The side housings of a bench machine are welded from 1.21 mm sheet. A flat side panel has bevels along its edges, and a band rolls over the top with rounded shoulders. At each shoulder two bevels end and leave a quarter-round gap, which this part closes.

Datum: the shoulder's centre axis, where it meets the panel's outer face.

- Both bevels slope inward at 30 degrees. Their bends, 1.6 mm inside radius, begin 3.65 mm from the axis.
- The bevels fall 28.5 mm from the panel's face and end just inside the band.
- The band's inner radius about the axis is 53.79 mm.
- The part meets two bevels at right angles to each other, without a step.
- Seams are welded, ground flush and painted. There is no load beyond handling.
- 1,200 are needed a year.

A quarter of a cone carries a 30 degree bevel round the shoulder exactly. It matches both neighbours along straight lines, and a cone bends in one direction only, so the sheet hardly stretches. A ball-shaped corner would need deep drawing and would meet the flat bevels with a step.

The blank is a laser-cut sector of about 78 degrees (90 x cos 30), in the same 1.21 mm DC01 as its neighbours, so the welds melt evenly. At 1,200 a year one press tool is justified, and it gives every corner the same slope.

Near the axis the piece keeps a small flat and the neighbours' 1.6 mm bend, so that the panel's edge line runs on round the corner. After pressing, the rim is trimmed to a radius of 53.77 mm. As drawn that leaves 0.02 mm inside the band, but a rolled shoulder and a trimmed pressing each vary by a tenth or more. So a rim that stands proud is filed to its band, and the band is clamped against the rim, which leaves a tight seam to weld.

The part in build123d (millimetres):

```python
"""Shoulder corner. The quarter cone that carries the bevel round a shoulder."""

import math
from build123d import *

LOW = (Align.CENTER, Align.CENTER, Align.MIN)
THIN = 1.21
BEND_R = 1.6
WIDTH = 780
OPENING = 540
BAND_W, SHOULDER_R, BEVEL_ANGLE, BEVEL_TUCK = 92, 55, 30, 0.5
BEVEL_DROP = (WIDTH - OPENING) / 2 - BAND_W + BEVEL_TUCK
BEVEL_SETBACK = (BEND_R + THIN) * math.tan(math.radians(BEVEL_ANGLE / 2))
BEVEL_LEG = BEVEL_DROP / math.sin(math.radians(BEVEL_ANGLE)) - BEVEL_SETBACK
BEVEL_R = SHOULDER_R - THIN - 0.02
BEVEL_START = BEVEL_R - BEVEL_DROP / math.tan(math.radians(BEVEL_ANGLE)) - BEVEL_SETBACK


def on(frames, points, z=0):
    """Places at the points of each frame's xy plane, z above it."""
    return [at * Pos(x, y, z) for at in (frames if isinstance(frames, list) else [frames]) for x, y in points]


def rod(d, limits, points=((0, 0),), plane=Plane.XY, mode=Mode.ADD):
    """Cylinders at the points of a plane, between two heights over it."""
    with Locations(*on(plane.location, points, min(limits))):
        Cylinder(d / 2, abs(limits[1] - limits[0]), align=LOW, mode=mode)


def bend_section(t, leg, angle=90, r=BEND_R, start=0):
    """Sheet that leaves y = 0 to t at x = start, turns toward +y and runs on by leg."""
    with BuildSketch(mode=Mode.PRIVATE) as sketch:
        with BuildLine():
            inner, outer = (CenterArc((start, r + t), radius, -90, angle) for radius in (r, r + t))
            Polyline(inner @ 1, inner @ 1 + (inner % 1) * leg, outer @ 1 + (outer % 1) * leg, outer @ 1)
            Polyline(inner @ 0, *([(0, t), (0, 0)] if start else []), outer @ 0)
        make_face()
    return sketch.sketch


with BuildPart() as corner:
    revolve(bend_section(THIN, BEVEL_LEG + 2 * THIN, BEVEL_ANGLE, start=BEVEL_START).moved(Plane.XZ.location), Axis.Z, 90)
    rod(2 * BEVEL_R, (0, SHOULDER_R), mode=Mode.INTERSECT)  # trimmed to lie inside the band

result = corner.part
```
